We need the middle ring of a sealed servo's case, 65×30 mm with R2 corners, between two covers. It must carry about 6 W from the motor to the air. Datum: centre of the ring's lower face, z up; the upper face is at z 18.9.

- Motor: Ø24.4, axis at x −8.45, passing right through up to z 15.8.
- Lower cover: spigot 1.65 inside the outline, 1 high. A 1 mm circuit board lies at z 0 to 1, in front of the motor.
- Upper neighbour: a metal deck entering down to z 15.8, also 1.65 inside.
- Potentiometer: Ø13 with ears 23 wide across y, at x 19.5, z 10.4 to 15.8.
- Four 2.5 mm screws run through at (±29.55, ±12.05).
- Each face takes a Ø1 seal cord, centred 1 mm inside the edge and squeezed by a quarter.

It is visible, in magenta, and lives in mud and water. 30,000 a year.

Heat rules out plastic, and the section is the same over most of the height, so an aluminium extrusion is sawn to length and only its ends are machined. Anodising gives the magenta and resists the mud.

The walls are 1.55 mm. A cradle of 24.9 mm bore leaves 0.25 mm round the motor for a heat-conducting filler. It opens 17 mm wide at the rear, so the bore and the space behind it are one void and need one mandrel in the die.

The screw channels are open too, by 1.6 mm, which avoids four thin closed cores and still keeps a 2.5 mm screw in.

At each end a rebate 0.75 mm deep leaves a 0.4 mm outer lip: the 1 mm cord is squeezed by 25%. Cradle and channels are cut back to z 1.15 below and z 15.6 above, clear of the board and the deck.

The model, in CadQuery:

```python
"""Middle case, drawn at its height in the servo: its lower face, z 0 in the brief, lies at z 10.3 here."""

import math
import cadquery as cq

LENGTH = 65
WIDTH = 30
CORNER = 2
LOW_SEAM = 10.3
HIGH_SEAM = 29.2
WALL = 1.55
SEAL_LIP = 0.4
REBATE = 0.75
SCREW_HOLE = 2.8
PILLAR_R = 2.8
SCREW_INSET = WALL + SCREW_HOLE / 2
SCREW_PLACES = [(sx * (LENGTH / 2 - SCREW_INSET), sy * (WIDTH / 2 - SCREW_INSET)) for sx in (-1, 1) for sy in (-1, 1)]
CENTRES_1 = 12.15
CENTRES_4 = 15.8
OUTPUT_X = 19.5
MIDDLE_X = OUTPUT_X - CENTRES_4
MOTOR_X = MIDDLE_X - CENTRES_1
DECK_Z = 26.1
MOTOR_D = 24.4
CRADLE_BORE, CRADLE_WALL, CRADLE_MOUTH, CHANNEL_MOUTH = MOTOR_D + 0.5, 1.3, 17, 1.6
BOARD_THICK = 1
BOARD_TOP = LOW_SEAM + BOARD_THICK
LOW_STEP, HIGH_STEP = BOARD_TOP + 0.15, DECK_Z - 0.2


def level(z):
    return cq.Workplane("XY", origin=(0, 0, z))


def outline(z, height, inset=0):
    """The case in plan, set in by inset, extruded by height from z."""
    return (
        level(z)
        .rect(LENGTH - 2 * inset, WIDTH - 2 * inset)
        .extrude(height)
        .edges("|Z")
        .fillet(max(CORNER - inset, SCREW_HOLE / 2))
    )


def middle_case_extrusion():
    """The extrusion: a sleeve with a motor cradle and four open screw channels."""
    height = HIGH_SEAM - LOW_SEAM
    mouth = level(LOW_SEAM).center(MOTOR_X - MOTOR_D / 2, 0).rect(MOTOR_D, CRADLE_MOUTH).extrude(height)
    cradle = (
        level(LOW_SEAM)
        .center(MOTOR_X, 0)
        .circle(CRADLE_BORE / 2 + CRADLE_WALL)
        .circle(CRADLE_BORE / 2)
        .extrude(height)
        .cut(mouth)
        .edges("|Z")
        .filter(lambda e: e.Center().x < MOTOR_X and abs(abs(e.Center().y) - CRADLE_MOUTH / 2) < 0.01)
        .fillet(0.4)
    )
    body = (
        outline(LOW_SEAM, height)
        .cut(outline(LOW_SEAM, height, WALL))
        .union(cradle)
        .edges("|Z")
        .filter(
            lambda e: abs(abs(e.Center().y) - (WIDTH / 2 - WALL)) < 0.01
            and abs(e.Center().x - MOTOR_X) < MOTOR_D / 2
        )
        .fillet(0.6)
    )
    body = body.union(level(LOW_SEAM).pushPoints(SCREW_PLACES).circle(PILLAR_R - 0.1).extrude(height))
    body = body.cut(level(LOW_SEAM).pushPoints(SCREW_PLACES).circle(SCREW_HOLE / 2).extrude(height))
    for x, y in SCREW_PLACES:
        channel_mouth = (
            cq.Workplane("XY")
            .box(2 * PILLAR_R, CHANNEL_MOUTH, height, centered=(False, True, False))
            .rotate((0, 0, 0), (0, 0, 1), math.degrees(math.atan2(-y / abs(y), -x / abs(x))))
            .translate((x, y, LOW_SEAM))
        )
        body = body.cut(channel_mouth)
    return body


case = middle_case_extrusion()
# At each end a seal rebate, and the cradle and channels cut back for a spigot
for seam, step, way in ((LOW_SEAM, LOW_STEP, 1), (HIGH_SEAM, HIGH_STEP, -1)):
    case = case.cut(outline(seam, way * REBATE, SEAL_LIP))
    case = case.cut(outline(seam, step - seam, WALL))

result = case
```
